- Upper half of the case round a drone's flight controller; it must also hold the board down.
- Datum: middle of the case, heights from the underside of the tray below, in mm.
- Tray: 34 × 44 outside, corners of radius 3, rim at 6. Two posts with 1.8 pilots, 5 deep, stand under the board's holes. They take 2.2 × 6.5 tapping screws, with heads 4.2 across and 1.8 high.
- Board: 30 × 40 × 1, underside at 6, holes at (11.5, 16.5) and (−11.5, −16.5).
- Sockets 4.3 high take plugs from above. Clear openings needed: 19 × 6 at (−4.3, 15.5), 6.5 × 6 at (9.2, −15.5), 6 × 15 at (11.4, 0).
- A USB lead leaves through the −y side at x = −0.8; it needs 9 wide, up to 11.5 high.
- Other leads cross above 14.
- Foam-mounted, so loads are small. Indoors of the shell, 0 to 40 °C and the boards' heat.
- 4,000 needed yearly.

Light loads and many openings make this a moulded ABS cup with 1.2 mm walls. It meets the tray's outline at 6 mm and ends at 13.5, below the crossing leads. Under the roof there are 5.3 mm over the board, which clears the 4.3 mm sockets.

Two wells reach down from the roof to the board's top face. Each has a 1.1 mm floor with a 2.4 mm hole, so one screw clamps lid, board and tray together, and its head sits sunk in the well. No separate board screws are needed.

The three windows are slightly larger than the plugs ask: 19.6 × 6.5, 7 × 6.5 and 6.5 × 16 mm. The USB opening is a notch that runs out at the rim, so the core forms it without a slide. Its sides lean 3° for the mould's halves to shut on. The outer walls have 1.5° of draft.

The model, in build123d:

```python
"""Controller lid. Its two wells clamp the board; windows give way to the plugs and the USB port."""

import math
from build123d import *

SHUT_OFF = 3
CLEAR = 2.4
HEAD_ROOM = 4.5
PILOT_CASE = (34, 44, 13.5)
PILOT_BOARD, PILOT_HOLES, PILOT_Z = (30, 40, 1), [(11.5, 16.5), (-11.5, -16.5)], 6
PILOT_PORTS = [(-4.3, 15.5, 19.6, 6.5), (9.2, -15.5, 7, 6.5), (11.4, 0, 6.5, 16)]  # windows over its plugs: x, y, length, width
USB_X = -0.8
USB_NOTCH, USB_TOP = (9.2, 4), 11.9  # mini USB


def peg(x, y, z0, z1, d, taper=0.5):
    """A round of diameter d at z0 that narrows toward z1 by its draft."""
    slim = d / 2 - abs(z1 - z0) * math.tan(math.radians(taper))
    at = Plane((x, y, z0), z_dir=(0, 0, z1 - z0))
    return Solid.make_cone(d / 2, slim, abs(z1 - z0), at) if taper else Solid.make_cylinder(d / 2, abs(z1 - z0), at)


def slab(size, radius, z0, z1, taper=0.0, at=(0, 0)):
    """A rounded rectangle at z0, drawn to z1 and narrowing by its draft."""
    with BuildPart() as body:
        with BuildSketch(Plane.XY.offset(z0)):
            with Locations(at):
                RectangleRounded(size[0], size[1], radius) if radius else Rectangle(size[0], size[1])
        extrude(amount=z1 - z0, taper=taper)
    return body.part


PILOT_SEAT = PILOT_Z + PILOT_BOARD[2] + 1.1


def usb_notch():
    return slab(USB_NOTCH, 0, USB_TOP, PILOT_Z, -SHUT_OFF, (USB_X, 1 - PILOT_CASE[1] / 2))


top = PILOT_CASE[2]
with BuildPart() as lid:
    add(slab(PILOT_CASE, 3, PILOT_Z, top, 1.5))
    add(slab((PILOT_CASE[0] - 2.4, PILOT_CASE[1] - 2.4), 1.8, PILOT_Z, top - 1.2, 1.5), mode=Mode.SUBTRACT)
    add([peg(x, y, PILOT_Z + PILOT_BOARD[2], top - 1, 6.4, -1) for x, y in PILOT_HOLES])
    add([peg(x, y, PILOT_SEAT, top, HEAD_ROOM, -1) for x, y in PILOT_HOLES], mode=Mode.SUBTRACT)
    add([peg(x, y, PILOT_Z, top, CLEAR, 0) for x, y in PILOT_HOLES], mode=Mode.SUBTRACT)
    add([slab((length, width), 0.5, top - 2, top, 0, (x, y)) for x, y, length, width in PILOT_PORTS], mode=Mode.SUBTRACT)
    add(usb_notch(), mode=Mode.SUBTRACT)

result = lid.part
```
